This part closes the top of a drone's rear motor pod and holds a satellite antenna under open sky. Two per aircraft, 200 a year.

Heights in mm from the pod's rim:
- Pod: 52 outside, 48 bore. Two opposite blind pockets in the bore, 1 deep at most, reach from 12 to 16 below the rim. They are crescents that run out to nothing at their sides.
- Foam ring on the rim: 3 thick, to be squeezed to 2.
- Antenna: a disc 41.8 diameter, 8 thick, 22 g, put in from below. Its underside must be at least 25 above the rim, away from the motor electronics, with room below for its cable.
- It must come off without tools, to reach the electronics.
- Radio signals must pass through it.
- Rain and water jets from any side.

Radio must pass, so the cap is plastic. At 200 a year, with snaps and an inner shelf, I sinter it in PA12.

The antenna goes up inside against a shelf and is bonded there, with its underside 30 mm above the rim. The 42 mm seat centres it, and the roof above is 2 mm thick. Below, the bore widens to 44.4 mm for the cable.

A spigot of 47.7 mm centres the cap in the pod. Two tongues, 9 mm wide and 1.65 thick, hang from it, with barbs that catch 0.75 mm under the pockets' upper edges. Over about 10.5 mm of length this bends them to a strain of about 1.7%. The cap is built lying, so they bend along the layers and not across them. As the pockets run out at their sides, a twist pushes the barbs inward and frees the cap.

The snaps hold the cap's edge 2 mm above the rim, which squeezes the foam by a third.

The part in CadQuery (millimetres):

```python
"""Satellite cap. z points up, and the pod's rim lies at z = 22."""

import cadquery as cq

WALL = 2  # sintered nylon shells
PRINT_PLAY = 0.3
GASKET_GAP = 2
POD_D = 52
POD_TOP = 24
POD_BORE, POD_RIM = POD_D - 2 * WALL, POD_TOP - GASKET_GAP
SNAP_Z, SNAP_W, BARB, CAP_BORE = 10, 9, 0.8, POD_BORE - 3.6
DOME_TOP, PATCH_Z, PATCH_T = 72, 52, 8


def turned(profile):
    """Revolves (diameter, station) points about z."""
    points = [(d / 2, s) for d, s in profile]
    return cq.Workplane("XZ").polyline(points).close().revolve(360, (0, 0, 0), (0, 1, 0))


def bored(outside, d):
    """Closes an outer profile with a plain bore."""
    return [*outside, (d, outside[-1][1]), (d, outside[0][1])]


def cap_spigot():
    """The ring that centres a cap in its pod, with two snap tongues."""
    d, inner = POD_BORE - PRINT_PLAY, CAP_BORE
    tongues = (
        cq.Workplane("XY")
        .slot2D(POD_BORE + 2 * BARB - 0.1, POD_D / 2, 90)
        .extrude(POD_TOP)
        .intersect(cq.Workplane("XY").rect(SNAP_W, POD_D).extrude(POD_TOP))
    )
    return (
        turned(bored([(d - 0.6, SNAP_Z - 3), (POD_BORE + 2 * BARB, SNAP_Z - 0.6), (POD_BORE + 2 * BARB, SNAP_Z - 0.05),
                      (d, SNAP_Z - 0.05), (d, POD_RIM - 1.5)], inner))
        .intersect(tongues)
        .union(turned(bored([(d, POD_RIM - 1.5), (d, POD_TOP)], inner)))
    )


shelf = PATCH_Z + PATCH_T
result = (
    turned(bored([(POD_D, POD_TOP), (POD_D, POD_TOP + 3), (POD_D - 3, POD_TOP + 5), (POD_D - 3, POD_TOP + 8),
                  (POD_D, POD_TOP + 10), (POD_D - 8, DOME_TOP)], 0))
    .edges(">Z").fillet(6)
    .cut(turned(bored([(CAP_BORE, POD_TOP), (CAP_BORE, PATCH_Z - 8), (42, PATCH_Z), (42, shelf), (37, shelf),
                       (37, DOME_TOP - 4), (33, DOME_TOP - WALL)], 0)))
    .union(cap_spigot())
)
```
